The upper tray of a cart rests on four steel cross tubes. A bar along each side gathers their ends and passes the load to two posts. 600 bars a year.

Datum: mid-length of the bar, at the tray's underside; x is measured from the cart's centre line.
- Cross tubes: 20 × 20 mm, tops at the datum, at 70 and 210 mm each way from mid-length. They are cut to length to suit the bar, and are joined to it permanently.
- Posts: 260 mm each way, with M6 threads 7.5 mm below the datum. The heads of the thread inserts are at x = 243.
- The tray's side wall rises at x = 235.
- Load: 200 kg on the tray, so 245 N from each tube.
- The finished shelf must unscrew from the posts.

Between the tray's wall and the inserts there are only 8 mm, so the bar has to be thin and stand on edge. I use 6 × 25 mm S235 flat bar, sawn to 550 mm. It needs no bending, and the cross tubes weld straight to its face.

Each post takes 490 N. At mid-length the moment is 490 × 260 − 245 × (210 + 70), about 59 N m. On edge the bar's section modulus is 6 × 25² / 6 = 625 mm³, so the stress is 94 MPa against 235.

The bar's lower edge is level with the undersides of the tubes, and its upper edge stands 5 mm above their tops, beside the tray's wall. Two 6.6 mm holes at mid-height, 520 mm apart, take the M6 screws. Their centres are 15 mm from the bar's ends, and lie where the bending is nil.

The model, in CadQuery:

```python
"""Cart bearer. The origin is at mid-length and mid-height, 7.5 mm below the tray's underside, on the face that the cross tubes meet (x = 237 from the cart's centre line); +x points outward, to the posts."""

import cadquery as cq

CART_SIDE = 650
APRON = (40, 80)
CART_INSIDE = CART_SIDE - 2 * APRON[0]
UPRIGHT = (25, 50)
UPRIGHT_Y = (CART_INSIDE - UPRIGHT[1]) / 2
BEARER, BEARER_L = (6, 25), 2 * UPRIGHT_Y + 30  # the bar's thickness and height, and its length
CLEAR = {3: 3.4, 4: 4.5, 5: 5.5, 6: 6.6, 8: 9, 12: 13}

BEARER_HOLES = [(y, 0) for y in (-UPRIGHT_Y, UPRIGHT_Y)]

bearer = (
    cq.Workplane("YZ")
    .rect(BEARER_L, BEARER[1])
    .pushPoints(BEARER_HOLES)
    .circle(CLEAR[6] / 2)
    .extrude(BEARER[0])
)

result = bearer
```
